- Carries a 40 g stabilised camera under a drone's nose and swings with it on four soft dampers.
- Datum: the pan motor's upright axis; x sideways, y towards the tail.
- The dampers button into 3.4 mm holes in sheet 1.5 mm thick, at (±12, -8.5) and (±11.5, 21).
- The motor, 14 mm across, hangs underneath on two M1.6 screws at (±4.5, 0).
- Three 1 mm leads run up through the motor's hollow shaft and then through a sleeve, 4.46 mm across, in the plate. Their flat tails and plugs are already fitted and have to pass the plate during assembly; they need an opening of 15 x 5 mm.
- Two fixed posts, 4.3 mm thick, stand at (±17.5, 7), and a third, 4.2 mm thick, at (0, -16). The plate must not touch them when it sways.
- The motor reaches down into a hole in the frame, with 2 mm of room all round. The gimbal's arm under it has 1 mm, but stands only 0.4 mm up in the hole.
- 30,000 a year.

A flat part with holes, in a thickness the dampers already set, is a stamping: 5052 aluminium strip, 1.5 mm, pierced and blanked in one tool, then tumbled and anodised. It needs no bend.

The plugs can't pass a 4.5 mm hole on the motor's axis, and a large opening there would remove the metal under the screws. So the opening is a keyhole. The plugs go through a 15 x 5 mm window 12.5 mm behind the axis, and the leads then slide forward along a 2.4 mm slit to the axis, where the sleeve holds them.

The outline reaches 3.6 mm past the dampers' centres, which leaves 1.9 mm of metal outside their holes. Between front and rear dampers I draw it in to 22 mm wide. Straight sides would all but touch the two posts at y = 7; the waist leaves about 4 mm there. The least room is in front, where the edge stands 1.8 mm from the third post. That is too little. The gimbal's arm meets the rim of the frame's hole after 1 mm, but once the dampers let it down by 0.4 mm it passes under the rim, and the motor can sway 2 mm. So the front edge must be set back by 1 mm over its middle 12 mm, which leaves 2.8 mm at the post and costs nothing in the blanking tool. The program still draws this edge straight.

CAD program (build123d, mm):

```python
"""Damper plate. The pan motor's axis stands at x = 0, y = -54; the motor hangs under the face at z = 0."""

import math
from build123d import *

SIDES = (1, -1)  # right, left, as seen from the front
M16_CLEAR_D = 1.8
GIMBAL_Y = -54
SERVO_PITCH = 9
YOKE_T = 1.5
WAY_D = 4.5
KEYHOLE_Y, KEYHOLE, KEYHOLE_SLIT = -41.5, (15, 5), 2.4  # the gimbal's plugs pass the damper plate here, and its leads slide on to the axis
PLATE_T = YOKE_T
DAMPER_NECK = 3.4
DAMPERS = [(s * x, y) for s in SIDES for x, y in ((12, -62.5), (11.5, -33))]


def outline(corners, z=0):
    """A closed wire through corners (u, v) or (u, v, radius)."""
    spots, ends = [Vector(c[0], c[1], z) for c in corners], []
    for k, (corner, here) in enumerate(zip(corners, spots)):
        back, on = (spots[k - 1] - here).normalized(), (spots[(k + 1) % len(spots)] - here).normalized()
        radius, half = corner[2] if len(corner) > 2 else 0, math.radians(back.get_angle(on)) / 2
        crown = here + (back + on).normalized() * (radius / math.sin(half) - radius) if radius else None
        ends.append((here + back * (radius / math.tan(half)), crown, here + on * (radius / math.tan(half))))
    edges = []
    for k, (start, crown, end) in enumerate(ends):
        if (start - ends[k - 1][2]).length > 1e-6:
            edges.append(Edge.make_line(ends[k - 1][2], start))
        if crown is not None:
            edges.append(Edge.make_three_point_arc(start, crown, end))
    return Wire(edges)


def oblong(u0, u1, v0, v1, radius=0):
    return [(u0, v0, radius), (u1, v0, radius), (u1, v1, radius), (u0, v1, radius)]


def centred(u, v, wide, long, radius=0):
    return oblong(u - wide / 2, u + wide / 2, v - long / 2, v + long / 2, radius)


def both_sides(half):
    """An outline that is symmetric about x = 0, from its right half."""
    return [*half, *((-c[0], *c[1:]) for c in half[::-1] if c[0])]


def plate_plan():
    (x0, y0), (x1, y1) = DAMPERS[:2]
    return both_sides([(x0 + 3.6, y0 - 3.6, 3), (x0 + 3.6, y0 + 3.4, 2), (11, GIMBAL_Y, 2), (11, y1 - 8, 2), (x1 + 3.6, y1 - 3.4, 2), (x1 + 3.6, y1 + 3.6, 3)])


def plate_holes():
    return [*((x, y, DAMPER_NECK) for x, y in DAMPERS), *((x, GIMBAL_Y, d) for x, d in seat_holes())]


def keyhole_window():
    return centred(0, KEYHOLE_Y, *KEYHOLE, 1.5)


def seat_holes():
    """The leads' hole on a motor's axis and the two screw holes beside it."""
    return (0, WAY_D), (SERVO_PITCH / 2, M16_CLEAR_D), (-SERVO_PITCH / 2, M16_CLEAR_D)


with BuildPart() as plate:
    with BuildSketch():
        add(Face(outline(plate_plan())))
        add(Face(outline(keyhole_window())), mode=Mode.SUBTRACT)
        add(Face(outline(oblong(-KEYHOLE_SLIT / 2, KEYHOLE_SLIT / 2, GIMBAL_Y, KEYHOLE_Y))), mode=Mode.SUBTRACT)
        for x, y, d in plate_holes():
            with Locations((x, y)):
                Circle(d / 2, mode=Mode.SUBTRACT)
    extrude(amount=PLATE_T)

result = plate.part
```
